- Holds a safety switch beside a door opening inside a machine's cabinet. A tongue on the door enters the switch as the door shuts. Each machine has two such doors.
- Datum: edge of the opening, on the wall's inner face.
- The switch's back lies in the plane of that edge, square to the wall. Its body is 31 mm thick and reaches into the opening.
- Two M4 x 40 screws go through the switch, 25 and 45 mm in from the wall, into a loose 4 mm nut plate behind the bracket.
- With the door hung, the switch must shift 5 mm each way in height and 2 mm each way in depth to meet its tongue.
- Room: at one door, a post stands 48 mm from the opening's edge.
- Load: the switch, 0.11 kg, and light pushes from the tongue.
- Chips and dust. 2,400 a year.

Welded doors never hang exactly alike, so the switch has to be set to its tongue in two directions. The bracket is an angle of 4 mm S235, laser cut with two windows, bent once, welded to the wall and coated with the cabinet.

- **Windows 14 x 8 mm.** A 4 mm screw can move 5 mm each way along the 14 and 2 mm each way along the 8. Plain slots would allow only one direction.
- **Leg 55 mm long, 30 mm wide.** The windows are centred 25 and 45 mm from the wall, with 6 mm of metal beyond the outer one and 8 mm at each side.
- **4 mm thick.** Switch and bracket take 31 + 4 = 35 mm of the 40 mm screw, which leaves 5 mm for the 4 mm nut plate.
- **Foot 25 mm.** It points away from the opening and stops 23 mm short of the post.

Tumbling takes the burrs off the windows, so the nut plate slides freely while the switch is set.

The model, in build123d:

```python
"""Interlock bracket. The switch's screws pass through two windows into a nut plate, and are tightened with the door hung.

Drawn with the wall lying flat. Origin: on the opening's edge, at the wall's inner face, in the middle of the bracket's width.
x runs away from the opening, y along its edge (the height), z in from the wall (the depth).
"""

from build123d import *

RIGHT = (1, 0, 0)
BACK = (0, 1, 0)
FRONT = (0, -1, 0)
CUT = Mode.SUBTRACT
BRACKET_T = 4
BRACKET_FOOT = 25
INTERLOCK_OFF = 35
INTERLOCK_HOLES = (-10, 10)
INTERLOCK_SET = (5, 2)


def corners_of(w, h, centre=(0, 0)):
    return [(centre[0] + sx * w / 2, centre[1] + sy * h / 2) for sx, sy in ((-1, -1), (1, -1), (1, 1), (-1, 1))]


def centred(w, h, r=0, centre=(0, 0)):
    return [(*p, r) for p in corners_of(w, h, centre)]


def facing(place, way):
    """The plane through a place that looks one way. Looking FRONT its axes are x and z; looking RIGHT, y and z."""
    return Plane(origin=place, x_dir=BACK if way[0] else RIGHT, z_dir=way)


def sketch(plane, outline):
    """A face through corners (u, v), or (u, v, radius)."""
    with BuildSketch(plane) as face:
        Polygon(*[p[:2] for p in outline], align=None)
        for u, v, r in (p for p in outline if len(p) == 3 and p[2]):
            fillet(face.vertices().sort_by_distance((u, v, 0))[0], r)
    return face.sketch


def prism(plane, outline, amount, mode=Mode.ADD):
    extrude(sketch(plane, outline), amount, dir=plane.z_dir, mode=mode)


def bent_angle(foot, leg, t):
    """The section of sheet with one square bend."""
    return [(0, 0, 2 * t), (foot, 0), (foot, t), (t, t, t), (t, leg), (0, leg)]


def weld_on_angle(width, leg):
    prism(facing((0, width / 2, 0), FRONT), bent_angle(BRACKET_FOOT, leg, BRACKET_T), width)


high, deep = (4 + 2 * play for play in INTERLOCK_SET)
with BuildPart() as angle:
    weld_on_angle(30, INTERLOCK_OFF + INTERLOCK_HOLES[1] + 10)
    for x in INTERLOCK_HOLES:
        prism(facing((0, 0, 0), RIGHT), centred(high, deep, 2, (0, INTERLOCK_OFF + x)), BRACKET_T, CUT)

result = angle.part
```
